An air cylinder raises and lowers a guided crosshead through a steel ram. The ram ends in a collar, 36 mm in diameter and 8 mm high, that stands on the crosshead's flat top; above the collar the shank is 28 mm. Pushing down needs nothing more. We need the piece that lets the ram pull the crosshead up.

The cylinder and the crosshead's guide rods never line up exactly, so the ram has to be free to shift 1 mm in every direction. Up and down there should be almost no play, or it will knock at each reversal. The crosshead has four M5 threads through its 20 mm plate on a 35 mm square about the ram's axis.

The pull is up to 1.7 kN, 20 times a minute. Three machine stations use it: 180 a year.

A stepped ring over the collar gives the pull and the float together. The lower bore is 38 mm and the upper one 30 mm, each 2 mm larger than what it surrounds, which is 1 mm of shift all round. The lower bore is 8.05 mm deep over an 8 mm collar, so only 0.05 mm is left to knock.

All of that is round, so it is turned. Four 5.5 mm holes on the 35 mm square follow on the mill. An outside diameter of 62 mm leaves 3.5 mm of metal outside the holes and 3 mm between them and the bore.

At 14 mm high, the lip over the collar is 5.95 mm thick. The 1.7 kN shears it with 1,700 / (π × 38 × 5.95) = 2.4 MPa. C45 suits a face that the collar rubs on at every stroke, and nickel plating keeps rust off.

The model, in OpenSCAD:

```openscad
// Coupling cap. The ram's collar floats sideways under this cap, so the piston rod doesn't fight the guide rods.

$fn = 180;

BOTH = [-1, 1];
LEAD_IN = 0.5;

RAM_D = 28;
RAM_COLLAR = [36, 8];
COUPLING_D = 62;
COUPLING_H = 14;
COUPLING_SCREWS = 35;
FLOAT = 1;

SCREW_CLEAR_D = 5.5;
EPS = 0.01;

COUPLING_BORE = [
    [RAM_COLLAR[0] / 2 + FLOAT + LEAD_IN, 0],
    [RAM_COLLAR[0] / 2 + FLOAT, LEAD_IN],
    [RAM_COLLAR[0] / 2 + FLOAT, RAM_COLLAR[1] + 0.05],
    [RAM_D / 2 + FLOAT, RAM_COLLAR[1] + 0.05],
    [RAM_D / 2 + FLOAT, COUPLING_H]
];

// Places children at the corners of a rectangle of dx by dy.
module grid(dx, dy) {
    for (i = BOTH, j = BOTH)
        translate([i * dx / 2, j * dy / 2, 0])
            children();
}

module turned(profile) {
    rotate_extrude()
        polygon(profile);
}

difference() {
    turned(concat(COUPLING_BORE, [
        [COUPLING_D / 2 - 1, COUPLING_H],
        [COUPLING_D / 2, COUPLING_H - 1],
        [COUPLING_D / 2, 0]
    ]));

    grid(COUPLING_SCREWS, COUPLING_SCREWS)
        translate([0, 0, -EPS])
            cylinder(d = SCREW_CLEAR_D, h = COUPLING_H + 2 * EPS);
}
```
